A robot's lidar hangs under a steel shelf and scans through a slot in the front shell. So that the shell can slide on past the lidar, the slot's back wall has an opening, and this part must close the view through it.

Measured from the floor (z), the middle plane (x) and a cross datum (y, rearward):

- Opening: 87 mm wide, centred, from z 166 up through the slot's roof.
- Slot's back wall: inner face at y = −92. The shell slides forward for service; the part stays behind.
- Shelf: underside at z = 232.8, 1.5 mm thick, free for fixing between y −112 and −88.
- Cables cross below z = 155.
- The laser strikes it from 100 mm away and must not get a bright reflection.
- Dry, no load beyond handling. 2,000 a year.

All this needs is a dark wall hung from the shelf. An angle of 1.21 mm galvanised sheet does it with one bend and no tooling.

The upright stands at y = −91, 1 mm behind the slot's wall, so the shell slides off without rubbing. It is 96 mm wide against an opening of 87 mm, which covers it by about 4 mm at each side, and the beam can't slip past at an angle. It reaches down to z = 160, 6 mm below the opening and 5 mm above the cables.

The flange turns forward under the shelf, 20 mm long, with two 4.5 mm holes 60 mm apart. M4 screws go in from below, where a driver has room before the shell is on. The shelf is too thin to tap, so they turn into two M4 clinch nuts pressed into it from above.

Bare zinc would shine back at the lidar, so the part is painted matt black after bending. Gloss black won't do: the wall's middle stands square to the beam and would mirror it straight back.

The model, in FreeCAD:

```python
"""Lidar baffle. Shuts the opening behind the lidar."""

import math

import FreeCAD as App
import Part
from FreeCAD import Vector

SIDES = (1, -1)
CLEAR = {3: 3.4, 4: 4.5, 5: 5.5, 6: 6.6, 10: 11}    # clearance holes
SLOT_Z = 182
CHASSIS_Z = 108
CHASSIS_T = 4.76
POST_LENGTH = 120
FLOOR = CHASSIS_Z + CHASSIS_T
SHELF_Z, SHELF_T, PANEL_T, PANEL_R = FLOOR + POST_LENGTH, 1.52, 1.21, 1.5
SHELF_TOP = SHELF_Z + SHELF_T
BAFFLE_Y = -91
BAFFLE_FEET = [(s * 30, -102) for s in SIDES]

# Side profile of the bent sheet, around the centre of its bend
x0, x1 = -48, 48
bottom, back = SLOT_Z - 22, BAFFLE_Y - 19
bend_y = BAFFLE_Y - PANEL_R
bend_z = SHELF_Z - PANEL_T - PANEL_R


def bend_point(r, angle):
    a = math.radians(angle)
    return Vector(x0, bend_y + r * math.cos(a), bend_z + r * math.sin(a))


outer = [bend_point(PANEL_R + PANEL_T, a) for a in (0, 45, 90)]
inner = [bend_point(PANEL_R, a) for a in (90, 45, 0)]
outer_start = Vector(x0, BAFFLE_Y + PANEL_T, bottom)
outer_end = Vector(x0, back, SHELF_Z)
inner_start = Vector(x0, back, SHELF_Z - PANEL_T)
inner_end = Vector(x0, BAFFLE_Y, bottom)

profile = Part.Wire([
    Part.LineSegment(outer_start, outer[0]).toShape(),
    Part.Arc(*outer).toShape(),
    Part.LineSegment(outer[2], outer_end).toShape(),
    Part.LineSegment(outer_end, inner_start).toShape(),
    Part.LineSegment(inner_start, inner[0]).toShape(),
    Part.Arc(*inner).toShape(),
    Part.LineSegment(inner[2], inner_end).toShape(),
    Part.LineSegment(inner_end, outer_start).toShape(),
])
baffle = Part.Face(profile).extrude(Vector(x1 - x0, 0, 0))

for x, y in BAFFLE_FEET:
    z0 = SHELF_Z - 3
    baffle = baffle.cut(Part.makeCylinder(CLEAR[4] / 2, SHELF_TOP - z0, Vector(x, y, z0)))

result = baffle
Part.show(result)
```
